A pallet stacker's carriage has a sensor lead on each side that crosses below its lowest bar, where pallets and splinters can catch it. This part protects the lead.

- The bar's underside is flat and 12 mm wide. Distances run along it from the truck's centre line.
- The lead is 4 mm thick. It leaves the side of a camera that hangs under the bar, at 44 mm and 16 mm below the bar's underside. The camera's mounting flange, 5 mm thick, lies against the bar and ends at 62 mm.
- At 188 mm it must have turned square into the fork. It bends at a radius of 14 mm or more.
- Its plug is fitted after it has been drawn in.
- The carriage is steel, welded and then powder coated.
- 600 a year.

A straight length of 8 x 1 mm steel tube is enough. S235 can be welded under the bar and coated with the carriage, and it takes knocks that would tear a plastic clip or sleeve off.

The 6 mm bore leaves 1 mm round the 4 mm lead. That is enough to draw it through, because the plug comes later. At 8 mm outside the tube leaves 2 mm of the bar's underside free on each side for the weld.

It runs from 82 to 172 mm, so it is 90 mm long. The inner end leaves 20 mm to the camera's flange and 38 mm to its side, over which the lead rises 12 mm to the middle of the tube. The outer end leaves 16 mm for the turn into the fork, which needs 14. After sawing, the tube is tumbled so that no sharp edge cuts the lead.

The model, in build123d:

```python
"""Carriage conduit. It stands on end here: z is the distance along the bar from the truck's centre line."""

import math
from build123d import *

CONDUIT_D = 8
CONDUIT_WALL = 1
CROSS_CONDUIT_Y = (82, 172)


def edges_of(corners, closed=True):
    """Lines and tangent arcs through corners (u, v) or (u, v, radius)."""
    points, runs, edges = [Vector(c[0], c[1]) for c in corners], [], []
    for k, (p, c) in enumerate(zip(points, corners)):
        if len(c) > 2 and c[2]:
            a, b = (points[k - 1] - p).normalized(), (points[(k + 1) % len(points)] - p).normalized()
            half = math.acos(a.dot(b)) / 2
            runs.append((p + a * (c[2] / math.tan(half)), p + (a + b).normalized() * (c[2] / math.sin(half) - c[2]), p + b * (c[2] / math.tan(half))))
        else:
            runs.append((p,))
    for k, run in enumerate(runs):
        ahead = runs[(k + 1) % len(runs)][0]
        if len(run) == 3:
            edges.append(Edge.make_three_point_arc(*run))
        if (closed or k < len(runs) - 1) and (ahead - run[-1]).length > 1e-6:
            edges.append(Edge.make_line(run[-1], ahead))
    return edges


def sketch(plane, corners):
    face = Face(Wire(edges_of(corners)))
    return plane * (face if face.normal_at().Z > 0 else -face)


def rect(u0, u1, v0, v1, r=0):
    return [(u0, v0, r), (u1, v0, r), (u1, v1, r), (u0, v1, r)]


def turn(profile, mode=Mode.ADD, place=Location()):
    """Revolves corners (radius, z) about the z axis of place."""
    revolve(place * sketch(Plane.XZ, profile), Axis(place), mode=mode)


def sleeve(bore, outside, z0, z1, chamfer=0.0):
    """The section of a ring; a chamfer breaks its corners."""
    a, b, c = bore / 2, outside / 2, chamfer
    if not c:
        return rect(a, b, z0, z1)
    inside = [(a + c, z1), (a, z1 - c), (a, z0 + c), (a + c, z0)] if bore else [(0, z1), (0, z0)]
    return [(b - c, z0), (b, z0 + c), (b, z1 - c), (b - c, z1), *inside]


def make_ring(bore, outside, z0, z1, chamfer=0.0):
    with BuildPart() as p:
        turn(sleeve(bore, outside, z0, z1, chamfer))
    return p.part


ends = CROSS_CONDUIT_Y

result = make_ring(CONDUIT_D - 2 * CONDUIT_WALL, CONDUIT_D, *ends)
```
